Each throwing wheel of a ball launcher sits directly on its motor's shaft. This part holds the motor on the barrel and must lead its heat, about 10 W, into the barrel.

Datum: the wheel's centre; x along the shot, y away from the barrel, z along the shaft to the motor.
- Barrel: axis at y = -48.5, outside 54 mm, bore 44 mm, which must stay free for balls. Two M3 threads at x = ±15 open towards +z.
- Wheel: 60 mm across, z = -8 to 8.
- Motor: 36 mm can, face at z = 14, pilot 13 mm, two M3 threads 25 mm apart along x. It must shift 0.5 mm either way along y to set the gap between wheels.
- A guard round the wheel is screwed on from the motor's side at (-36, -12) and (27, 27).

Each ball pushes the wheel with about 25 N along x; peak torque is 0.035 N m. Volume: 6,000 a year.

Heat and quantity both point to die-cast aluminium. A 3 mm plate carries the bare motor face, and a saddle, also 3 mm thick, wraps about 85 degrees of the barrel over 44 mm. That is some 1,700 mm² of contact for 10 W.

The plate lies from z = 11 to 14, 3 mm clear of the wheel. Its pilot hole and two screw holes are 1 mm longer along y, so the motor slides 0.5 mm each way. Until its screws are tight it can also turn nearly 3 degrees about its own shaft, which does not move the wheel.

The M3 x 8 screws into the barrel sit on pads 3.5 mm above its surface. They enter 4.5 mm of the 5 mm wall, so no tip reaches the balls. At x = ±15 they stand 30 mm apart against the 25 N push.

Two 9 mm ears carry the guard. Round ears alone would barely meet the plate: the neck of the one at (27, 27) would be 3.1 mm wide at z = 11, and the draft would narrow it to about 0.2 mm at z = 14, so a knock on the guard could snap it off. Each ear therefore has a web 9 mm wide, as thick as the plate, from its centre straight in towards the wheel's axis until it runs into the plate. The draft leaves the web 8.7 mm wide at z = 14. The plate has 3 degrees of draft, and the motor's slots are cast. The four round holes are drilled afterwards in a jig. Paint is masked off where metal must touch metal.

The model, in build123d:

```python
"""Motor mount."""

import math
from build123d import *

SHUT_OFF = 3
CLEARANCE = {3: 3.4, 4: 4.5, 5: 5.5, 6: 6.4}
BARREL_D = 54
WHEEL_D = 60
WHEEL_GAP = 37
GAP_ADJUST = 1
WHEEL_X = (WHEEL_D + WHEEL_GAP) / 2
MOUNT_Z, MOUNT_T, MOUNT_SEAT, MOUNT_SCREWS = 11, 3, 30.5, (-15, 15)
MOTOR_PILOT = 13
MOTOR_HOLES = 25
HEAD_EARS = [(-36, -12), (27, 27)]
HEAD_CUT = -20.5


def course(corners, closed=False):
    """Lines through corners (x, y), rounded where a corner is (x, y, radius)."""
    spots, ends, edges = [Vector(*c[:2]) for c in corners], [], []
    for k, corner in enumerate(corners):
        here = spots[k]
        if len(corner) < 3 or not corner[2]:
            ends.append((here, None, here))
            continue
        back, on = (spots[k - 1] - here).normalized(), (spots[(k + 1) % len(spots)] - here).normalized()
        half = math.acos(back.dot(on)) / 2
        reach, middle = corner[2] / math.tan(half), (back + on).normalized() * corner[2] * (1 / math.sin(half) - 1)
        ends.append((here + back * reach, here + middle, here + on * reach))
    for k, (start, middle, end) in enumerate(ends):
        if middle is not None:
            edges.append(Edge.make_three_point_arc(start, middle, end))
        if (closed or k < len(ends) - 1) and (ends[(k + 1) % len(ends)][0] - end).length > 1e-6:
            edges.append(Edge.make_line(end, ends[(k + 1) % len(ends)][0]))
    return edges


def upward(face):
    return face if face.normal_at().Z > 0 else -face


def outline(*corners):
    return upward(Face(Wire(course(corners, closed=True))))


def rounded(x0, x1, y0, y1, radius=0):
    return outline((x0, y0, radius), (x1, y0, radius), (x1, y1, radius), (x0, y1, radius))


def centred(width, height, radius=0, x=0, y=0):
    return rounded(x - width / 2, x + width / 2, y - height / 2, y + height / 2, radius)


def disc(d, x=0, y=0):
    return Face(Wire.make_circle(d / 2, Plane((x, y, 0))))


def merged(first, *others):
    return upward(first.fuse(*others).clean().faces()[0])


def prism(sketch, z0, z1, draft=0, edge=0):
    """The sketch at z0, drawn to z1; draft narrows it that way, and edge rounds its far end."""
    solid = Solid.extrude(sketch, Vector(0, 0, abs(z1 - z0)))
    if draft:
        solid = solid.draft([side for side in solid.faces() if abs(side.normal_at().Z) < 0.5], Plane.XY, draft)
    if edge:
        solid = solid.fillet(edge, solid.faces().sort_by(Axis.Z)[-1].edges())
    return (solid if z1 > z0 else solid.mirror(Plane.XY)).moved(Pos(0, 0, z0))


def pad(sketch, z0, z1, draft=0, edge=0, on=Plane.XY):
    add([on * prism(s, z0, z1, draft, edge) for s in (sketch if isinstance(sketch, list) else [sketch])])


def pocket(sketch, z0, z1, draft=0, edge=0, on=Plane.XY):
    add([on * prism(s, z0, z1, draft, edge) for s in (sketch if isinstance(sketch, list) else [sketch])], mode=Mode.SUBTRACT)


def discs(d, spots):
    return [disc(d, *spot) for spot in spots]


def guard_face(d):
    """A disc about the wheel, cut flat on the barrel's side."""
    return upward((disc(d) & rounded(-d, d, HEAD_CUT, d)).faces()[0])


def saddle_body():
    return prism(rounded(-22, 22, -WHEEL_X - 9, HEAD_CUT + 3, 2), MOUNT_Z, MOUNT_SEAT + 1, SHUT_OFF)


drilled = True

along = Plane((0, -WHEEL_X, 0), x_dir=(0, 1, 0), z_dir=(1, 0, 0))
screws, gate_pad = [(x, -WHEEL_X) for x in MOUNT_SCREWS], centred(12, 10, 0, 0, WHEEL_D / 2)
slots = [centred(d, d + GAP_ADJUST, d / 2 - 0.05, x) for d, x in ((MOTOR_PILOT + 0.1, 0), (3.2, -MOTOR_HOLES / 2), (3.2, MOTOR_HOLES / 2))]
ears = [Rot(0, 0, math.degrees(math.atan2(y, x))) * rounded(20, math.hypot(x, y) + 4.5, -4.5, 4.5, 4.45) for x, y in HEAD_EARS]  # each with a web of its full width, which runs into the plate
with BuildPart() as mount:
    add(saddle_body())
    add(along * prism(disc(BARREL_D + 6), -30, 30), mode=Mode.INTERSECT)
    pad(merged(guard_face(WHEEL_D + 8), rounded(-21, 21, -26, 0), gate_pad, *ears), MOUNT_Z, MOUNT_Z + MOUNT_T, 3)
    pad(discs(9, screws), MOUNT_SEAT - 3.5, MOUNT_SEAT, 3)
    pocket(disc(BARREL_D), -30, 30, on=along)
    pocket(slots, MOUNT_Z, MOUNT_Z + MOUNT_T, -6)
    if drilled:
        pocket(discs(CLEARANCE[3], screws + HEAD_EARS), 0, MOUNT_SEAT)

result = mount.part
```
